A palletizing robot lifts cartons of up to 15 kg by their tops, 450 × 300 or larger. Your part spreads the vacuum from two bought units on its upper face to a foam pad glued underneath.

From the plate's middle, the units are centred at x = ±112. Each is 120 × 200, sucks through its underside, and is held by four M5 screws at ±53 and ±93 from its own centre, reaching 9 deep. A 1 mm rubber gasket seals it and wants a gap of 0.8. The pad is 396 × 226, with fifteen cells of 28 mm under each unit, three by five at a pitch of 36. A cell beside the carton must not spoil the vacuum of up to 60 kPa.

A block above takes M6 screws from below at (±15, ±15). Its pins, 6 mm at (34, 0) and 4 mm at (−34, 0), stand out 5. Keep it light. 100 a year.

The plate is also the manifold, so no hoses or covers are needed. It is milled from 10 mm 6061-T6 tooling plate, 400 × 230, just larger than the pad.

Under each vacuum unit lies a chamber of 92 × 172, 5 deep, that reaches all fifteen cells. From its floor one 1.2 mm hole leads to each cell. An open cell then leaks only about 10 l/min, and the rest keep their vacuum. The 5 mm floor bears 60 kPa with about 0.5 × 0.06 × (92 / 5)² = 10 MPa. The chambers also bring the plate down to some 2 kg.

A rebate 4 wide and 0.8 deep round each chamber holds the gasket, so the unit seats on metal and squeezes the rubber by a fifth. The M5 threads go through beside it. The M6 heads sink 6.5 into the underside, clear of the carton. One pin has a round hole and the other a slot, so small errors in their spacing don't jam.

The model, in build123d:

```python
"""Hand plate."""

import math
from functools import cache
from typing import NamedTuple
from build123d import *

CORE = {3: 2.5, 4: 3.3, 5: 4.2, 6: 5, 8: 6.8, 10: 8.5, 12: 10.2, 16: 14}
CLEAR = {3: 3.4, 4: 4.5, 5: 5.5, 6: 6.6, 8: 9, 10: 11, 12: 13.5}
SINK = {3: 6, 4: 7.5, 5: 9.5, 6: 11, 8: 14, 10: 18}
PIN_TRAVEL = 1  # a clocking pin's slot is this much longer than wide
GASKET_GAP = 0.8
BLOCK = (100, 200, 30)
BLOCK_SCREW = 15  # each way from the middle
BLOCK_PINS, BLOCK_PIN_LEN = {6: (34, 0), 4: (-34, 0)}, 40  # two unequal dowels through the block, so that the hand goes on one way only
PLATE = (400, 230, 10)
PLATE_R = 8
POCKET_R = 9
EJECTOR_X = 112
EJECTOR_SCREW = (53, 93)
CHAMBER, REBATE_W = (92, 172, 5), 4  # under each ejector, and the seat of its gasket
REBATE = (CHAMBER[0] + 2 * REBATE_W, CHAMBER[1] + 2 * REBATE_W)
SUCTION_PITCH = (36, 36)
SUCTION_COUNT = (3, 5)
SUCTION_D = 1.2


class Holes(NamedTuple):
    """A pattern of holes on a plane whose z points out of the work."""
    on: Plane
    spots: list
    d: float
    depth: float
    tap: float = 0  # depth of the thread; d is then its size
    sink: tuple = (0, 0)  # counterbore: diameter, depth
    ream: bool = False
    through: bool = False
    pitch: float = 0  # fine threads only
    slot: float = 0  # drawn out by this much, along the line to the plane's origin

    @property
    def core(self):
        return self.d - self.pitch if self.pitch else CORE[self.d] if self.tap else self.d


def level(z, way=1):
    return Plane((0, 0, z), x_dir=(1, 0, 0), z_dir=(0, 0, way))


def corners(x, y):
    return [(x, y), (-x, y), (-x, -y), (x, -y)]


def clearance(on, spots, d, depth, sunk=0):
    return Holes(on, spots, CLEAR[d], depth, sink=(SINK[d], sunk) if sunk else (0, 0), through=True)


def tapped_through(on, spots, d, depth, pitch=0):
    return Holes(on, spots, d, depth, tap=depth, through=True, pitch=pitch)


def dowel_hole(on, spots, d, depth):
    return Holes(on, spots, d, depth + 1.5, ream=True)


def dowel_slot(on, spots, d, depth):
    """For a pin that only clocks what a pilot or another pin locates."""
    return Holes(on, spots, d, depth + 1, slot=PIN_TRAVEL)


def slot_outline(h, spot):
    with BuildSketch(h.on) as slot:
        with Locations(spot):
            SlotOverall(h.d + h.slot, h.d, rotation=math.degrees(math.atan2(spot[1], spot[0])))
    return slot.sketch


def outline(points, plane=Plane.XZ):
    """A face through points. A third number breaks that corner: a chamfer, or if negative a radius."""
    with BuildSketch() as sketch:
        Polygon(*[p[:2] for p in points], align=None)
        for x, y, size in (p for p in points if len(p) == 3):
            corner = sketch.vertices().sort_by_distance((x, y, 0))[0]
            chamfer(corner, size) if size > 0 else fillet(corner, -size)
    return plane * sketch.face()


@cache
def hole_shape(d, core, depth, tap, sink, through):
    r, mouth = d / 2, max(sink[0], d) / 2
    points = [(0, 0), (mouth, 0)] + [(mouth, -sink[1]), (r, -sink[1])] * bool(sink[0])
    if tap and not through:
        points += [(r, -tap), (core / 2, -tap)]
    points += [(r, -depth), (0, -depth)] if through else [(core / 2, -depth), (0, -depth - core / 2 * math.tan(math.radians(20)))]
    return Solid.revolve(outline(points), 360, Axis.Z)


def drill(*patterns):
    """Cuts patterns of holes in the part that is being built."""
    for h in patterns:
        if h.slot:
            for spot in h.spots:
                extrude(slot_outline(h, spot), h.depth, dir=-h.on.z_dir, mode=Mode.SUBTRACT)
            continue
        with Locations([h.on.location * Pos(*spot) for spot in h.spots]):
            add(hole_shape(h.d, h.core, h.depth, h.tap, h.sink, h.through), mode=Mode.SUBTRACT)


def hand_pins(on):
    return [seat(on, [spot], d, (BLOCK_PIN_LEN - BLOCK[2]) / 2) for seat, (d, spot) in zip((dowel_hole, dowel_slot), BLOCK_PINS.items())]


def suction_spots():
    (dx, dy), (nx, ny) = SUCTION_PITCH, SUCTION_COUNT
    return [(side * EJECTOR_X + (i - (nx - 1) / 2) * dx, (j - (ny - 1) / 2) * dy) for side in (1, -1) for i in range(nx) for j in range(ny)]


def hand_plate_holes():
    return dict(ejectors=tapped_through(level(0), [(side * EJECTOR_X + x, y) for side in (1, -1) for x, y in corners(*EJECTOR_SCREW)], 5, PLATE[2]),
                suction=Holes(level(-CHAMBER[2]), suction_spots(), SUCTION_D, PLATE[2] - CHAMBER[2], through=True),
                block=clearance(level(-PLATE[2], -1), corners(BLOCK_SCREW, BLOCK_SCREW), 6, PLATE[2], 6.5))


@cache
def make_hand_plate():
    with BuildPart() as plate:
        with BuildSketch():
            RectangleRounded(*PLATE[:2], PLATE_R)
        extrude(amount=-PLATE[2])
        with BuildSketch():
            with Locations((EJECTOR_X, 0), (-EJECTOR_X, 0)):
                RectangleRounded(*CHAMBER[:2], POCKET_R)
        extrude(amount=-CHAMBER[2], mode=Mode.SUBTRACT)
        with BuildSketch():
            with Locations((EJECTOR_X, 0), (-EJECTOR_X, 0)):
                RectangleRounded(*REBATE, POCKET_R + REBATE_W)
        extrude(amount=-GASKET_GAP, mode=Mode.SUBTRACT)
        drill(*hand_plate_holes().values(), *hand_pins(level(0)))
    return plate.part


result = make_hand_plate()
```
